Two of these bearings centre the lead screw of an electric gripper, one near each end of its drive unit. Each is fitted in a 6.50 mm hole in aluminium, with 2 mm of depth to use, and guides a 4.98 mm steel journal that turns at up to 900 rpm and must stay free to slide. The side load is estimated at 92 N at most, on the upper one, where the journal passes right through. When the gripper opens against a stop, the still washer of a thrust bearing, with a 5.2 mm bore, comes down on the lower one with up to 140 N. A wave washer of 7.7 mm bore lies round that same end, and otherwise holds the still washer 0.8 mm above the mouth of the hole. Grease is applied once, at assembly, and 1,600 pieces are made a year.

Side load, rotation and an occasional end push call for a flanged bush. Phosphor bronze stands all three with one greasing, and the part is turned from bar.

The body is 6.53 mm across, a press of 0.03 mm. The bore is made 5.05 mm and closes to about 5.02 mm, which leaves 0.04 mm on the journal. The upper bush has 2.3 mm of bore in contact, so its side pressure is 92 / (5 × 2.3) = 8 MPa.

The flange is 7.5 mm across, so the wave washer fits round it, and 0.6 mm thick, which leaves the bearing washer 0.2 mm clear until it is pushed down. Inside its chamfers it offers about 13 mm² to the bearing washer, or 140 / 13 = 11 MPa. The bore has a 0.3 mm lead-in at the flange end, and the nose is chamfered for pressing.

The model, in OpenSCAD:

```openscad
// Screw bush.

$fn = 96;
eps = 0.01;

BRONZE_PRESS = 0.03;
LEAD_IN = 0.3;  // the chamfer at a seat's mouth
bore = 5.05;  // closes to 0.04 on the journal, which is free to slide
outside = 6.5;
length = 2;
flange = 7.5;
flange_t = 0.6;
FLANGE_LEAD = 0.25;


// A bore with a lead-in at its mouth, down from z = 0.
module seat(d, depth) {
    translate([0, 0, -depth - eps])
        cylinder(d = d, h = depth + 2 * eps);
    translate([0, 0, -LEAD_IN])
        cylinder(r1 = d / 2, r2 = d / 2 + LEAD_IN + eps, h = LEAD_IN + eps);
}


// A solid of revolution about z from its half section (diameter, z).
module turned(points) {
    rotate_extrude()
        polygon([for (p = points) [p[0] / 2, p[1]]]);
}


// The outside of a flanged bush, from its nose to the flange's face; the flange bears on z = 0, and its rim is chamfered.
function bush_profile(press) = [
    [outside + press - LEAD_IN, -length],
    [outside + press, -length + LEAD_IN],
    [outside + press, 0],
    [flange, 0],
    [flange, flange_t - FLANGE_LEAD],
    [flange - 2 * FLANGE_LEAD, flange_t]
];


difference() {
    turned(concat([[0, -length]], bush_profile(BRONZE_PRESS), [[0, flange_t]]));
    translate([0, 0, flange_t])
        seat(bore, length + flange_t);
}
```
